This is the anticlockwise propeller (seen from above) of a 40 g quadcopter with ducted rotors. Each craft has two, which makes 400,000 a year.

It goes straight on a motor shaft of 1 mm diameter whose tip, chamfered by 0.1 mm, stands 5 mm above the motor's front face; measure everything from that face. The can is 7 mm across, with a 2.5 mm nose standing 0.5 high. The duct's bore is 19.3 mm in radius, with its top edge 4.2 up. An arm below rises to 0.6 at the duct's wall. The guard's spokes pass overhead at 7.2 by the wall and 12.7 near the middle.

Thrust is 0.1 N in hover at about 23,500 rpm and 0.14 N at full throttle, about 27,900 rpm. The motor gives 0.8 mN m rated and 2 mN m stalled. The propeller must come off for replacement and must never rub on the motor.

Our presses don't fill broad webs under 0.7 mm.

Three broad blades reach 18 mm radius, which leaves 1.3 mm to the duct. They are cambered by up to 7 %, with a round nose, and up to 0.8 mm thick so that the mould fills; only the tail and tip taper thinner.

Polypropylene is light and bends when a blade strikes something. A blade of about 0.065 g pulls with 5.5 N at full speed, only some 1.2 MPa at its root.

The bore is 0.96 mm on the 1 mm shaft, over 3.5 mm. Holding the 2 N mm stall torque takes 2/(0.2 × 11 × 0.5) = 1.8 MPa of grip. The shaft's tip stops on a closed floor 1.5 mm thick at the bore's end, with the hub 0.6 mm off the can. A step round a 0.8 mm hole would be too weak: the chamfered tip has a flat of only 0.8 mm, so it would wedge into the hole, where 0.28 mm² of polypropylene yields at some 0.28 × 30 = 8 N, and a hard push could bring the hub down on the motor. On the floor the tip's flat, 0.5 mm², starts to sink in only at about 3 × 30 × 0.5 = 45 N, on top of the fit's own friction; once the 0.1 mm chamfer is in too, the whole tip, 0.79 mm², takes about 3 × 30 × 0.79 = 70 N to go deeper. Above the floor a blind hole, 0.8 mm wide and 1.2 mm deep, keeps the hub's middle from becoming a thick lump.

The 7 mm hub is hollow around a central boss, so its walls stay thin. The piece is injection moulded through three gates on the hub, so all three blades fill alike.

CAD program (FreeCAD, mm):

```python
"""Propeller A. z = 0 is the hub's lower face, 0.6 above the motor's front face; MOTOR_Z and PROP_Z are heights in the craft."""

import math
import FreeCAD as App
import Part
from FreeCAD import Vector

DRAFT = 1
WALL = 0.8
SHAFT_D, SHAFT_OUT = 1, 5
MOTOR_Z = 19.7  # front face of the can
PROP_Z = 20.3
BLADES, HUB_D, HUB_H, HUB_CROWN, HUB_FLAT_D, HUB_RIM, HUB_EYE_D = 3, 7, 6.3, 0.8, 2.6, 0.15, 0.8
PROP_BORE, PROP_BOSS_D, PROP_BOSS_Z = SHAFT_D - 0.04, 2.6, 0.6
PROP_SEAT_Z = MOTOR_Z + SHAFT_OUT - PROP_Z  # the shaft's tip stops on a closed floor here, which keeps the hub off the motor
PROP_FLOOR_T = 1.5  # withstands a hard push
BLADE_T, BLADE_EDGE, BLADE_NOSE, BLADE_TAIL = 0.8, 0.25, 0.8, 2  # between its round nose and its tapered tail the blade is thick enough to fill
BLADE_CAMBER = 0.07
BLADE_ROWS = [
    (2.6, -1.7, 0.6, 1.7, 5.0),
    (5.0, -2.7, 0.6, 3.0, 5.1),
    (7.5, -3.3, 0.8, 4.2, 5.1),
    (10.0, -3.4, 1.3, 4.3, 4.9),
    (12.5, -3.2, 1.9, 3.4, 4.6),
    (15.0, -2.8, 2.5, 2.2, 4.2),
    (16.8, -2.3, 2.9, 1.2, 4.0),
    (17.6, -1.8, 3.1, 0.6, 3.8),
    (18.0, -1.2, 3.3, -0.1, 3.6),
]


def tan(degrees):
    return math.tan(math.radians(degrees))


def shape(corners):
    """A face through corners (x, z)."""
    points = [Vector(x, 0, z) for x, z in corners]
    return Part.Face(Part.makePolygon(points + points[:1]))


def revolved(face):
    return face.revolve(Vector(0, 0, 0), Vector(0, 0, 1), 360)


def bezier(*poles):
    curve = Part.BezierCurve()
    curve.setPoles(list(poles))
    return curve.toShape()


def blade_line(row):
    """Trailing edge, middle and leading edge of the blade's camber line at one radius."""
    tail, lead = Vector(row[0], row[1], row[2]), Vector(row[0], row[3], row[4])
    return tail, (tail + lead) * 0.5 + Vector(0, 0, BLADE_CAMBER * (lead - tail).Length), lead


def blade_section(row):
    tail, middle, lead = blade_line(row)
    camber, chord = Part.Arc(lead, middle, tail), (lead - tail).Length
    nose, taper = min(BLADE_NOSE / chord, 0.3), min(BLADE_TAIL / chord, 0.4)
    upright, thick = Vector(0, 0, chord / (lead.y - tail.y) / 2), min(BLADE_T, BLADE_EDGE + chord / 7)
    first, last = camber.FirstParameter, camber.LastParameter

    def upper(along):
        return camber.value(first + along * (last - first)) + upright * thick

    def lower(along):
        return camber.value(first + along * (last - first)) - upright * thick

    # The round nose passes through the leading edge, midway between its two inner poles
    front = Part.BSplineCurve()
    front.buildFromPolesMultsKnots([upper(nose), upper(0), lower(0), lower(nose)], [3, 1, 3], [0, 1, 2], False, 2)
    tail_upper, tail_lower = tail + upright * BLADE_EDGE, tail - upright * BLADE_EDGE
    return Part.Wire([
        front.toShape(),
        Part.Arc(lower(nose), lower(0.5), lower(1 - taper)).toShape(),
        bezier(lower(1 - taper), lower(1 - 0.6 * taper), tail_lower),
        Part.LineSegment(tail_lower, tail_upper).toShape(),
        bezier(tail_upper, upper(1 - 0.6 * taper), upper(1 - taper)),
        Part.Arc(upper(1 - taper), upper(0.5), upper(nose)).toShape(),
    ])


def blade():
    """Cambered sections with a round nose, tapering to a thin trailing edge."""
    return Part.makeLoft([blade_section(row) for row in BLADE_ROWS], True, False, False, 8)


def hub_room():
    lean, top = HUB_H * tan(DRAFT), HUB_H + HUB_CROWN
    room = revolved(shape([(0, 0), (HUB_D / 2 - WALL, 0), (HUB_D / 2 - WALL - lean, HUB_H - 0.8), (PROP_BOSS_D / 2 + lean, HUB_H - 0.3), (PROP_BOSS_D / 2, PROP_BOSS_Z),
                           (PROP_BORE / 2 + 0.3, PROP_BOSS_Z), (PROP_BORE / 2, PROP_BOSS_Z + 0.3), (PROP_BORE / 2, PROP_SEAT_Z), (0, PROP_SEAT_Z)]))
    # A blind eye above the floor keeps the hub's middle thin
    eye = PROP_SEAT_Z + PROP_FLOOR_T
    return [room, revolved(shape([(0, eye), (HUB_EYE_D / 2, eye), (HUB_EYE_D / 2, top), (0, top)]))]


def make_propeller_a():
    """Turns anticlockwise, seen from above."""
    top = HUB_D / 2 - HUB_H * tan(DRAFT / 2)
    hub = revolved(shape([(0, 0), (HUB_D / 2, 0), (top, HUB_H + HUB_RIM), (top - 0.5, HUB_H + HUB_RIM), (top - 0.65, HUB_H), (HUB_FLAT_D / 2, HUB_H + HUB_CROWN), (0, HUB_H + HUB_CROWN)]))
    rim = [e for e in hub.Edges if isinstance(e.Curve, Part.Circle) and abs(e.Curve.Radius - top) < 1e-5]
    hub = hub.makeFillet(0.25, rim)
    one = blade()
    blades = [one.rotated(Vector(0, 0, 0), Vector(0, 0, 1), i * 360 / BLADES) for i in range(BLADES)]
    propeller = hub.fuse(blades)
    return propeller.cut(hub_room())


result = make_propeller_a()
Part.show(result)
```
